On top of a robot's elbow rides a block of pneumatic valves for the gripper, and it needs something flat to sit on. The block weighs 0.65 kg and has a base 254 mm long and 44 mm wide, with two holes for M6 screws, 152 mm apart on its centre line.

The elbow casting offers two milled pads with M6 threads at the same 152 mm spacing. Each pad is 28 mm long and about 32 mm wide. Between them the casting's round back lies 5 mm below the pads' tops. The same two screws pass through the block and your part.

Count on the arm's quick starts and stops, and on somebody pulling the hose with 100 N. Coolant splashes reach it. One per robot, 400 robots a year.

The plate bridges two pads and gives the valve block a flat seat under its middle 176 mm. I cut it by laser from 6061-T6, which keeps weight off the elbow, and anodise it against coolant.

It is 176 × 60 mm with 4 mm corners. The length takes it 12 mm past each screw, nearly to the outer ends of the pads. The width leaves an 8 mm border on each side of the block. Two 6.6 mm holes, 152 mm apart, match pads and block, so no further fastening is needed.

At 8 mm thickness a 100 N pull in the middle gives 100 × 152/4 = 3800 N mm, and over a section modulus of 640 mm³ that is 6 MPa. Strength would allow a much thinner plate. The thickness gives stiffness, and lifts the block to 13 mm above the casting's back.

CAD program (build123d, mm):

```python
"""Valve plate."""

from build123d import *

CLEAR = {3: 3.4, 4: 4.5, 5: 5.5, 6: 6.6, 8: 9, 10: 11, 12: 13.5}


def oblong(w, h, radius, x=0, y=0):
    """A rectangle with round corners, or with round ends if the radius is half its height."""
    with BuildSketch() as sketch:
        with Locations((x, y)):
            SlotOverall(w, h) if radius == h / 2 else RectangleRounded(w, h, radius)
    return sketch.face()


def disc(d, x=0, y=0):
    with BuildSketch() as sketch:
        with Locations((x, y)):
            Circle(d / 2)
    return sketch.face()


def cut(*features):
    """Takes features out of the piece that is being built."""
    add([solid for feature in features for solid in feature.solids()], mode=Mode.SUBTRACT)


VALVE_SPOTS = [(-76, 0), (76, 0)]
VALVE_PLATE = (176, 60, 8)
shape = oblong(*VALVE_PLATE[:2], 4)
thickness = VALVE_PLATE[2]
spots = VALVE_SPOTS
d = CLEAR[6]
windows = ()
threads = ()

with BuildPart() as flat:
    with BuildSketch():
        add(shape)
        for opening in [*windows, *(disc(d, *spot) for spot in spots)]:
            add(opening, mode=Mode.SUBTRACT)
    extrude(amount=thickness)
    if threads:
        cut(*threads)

result = flat.part
```
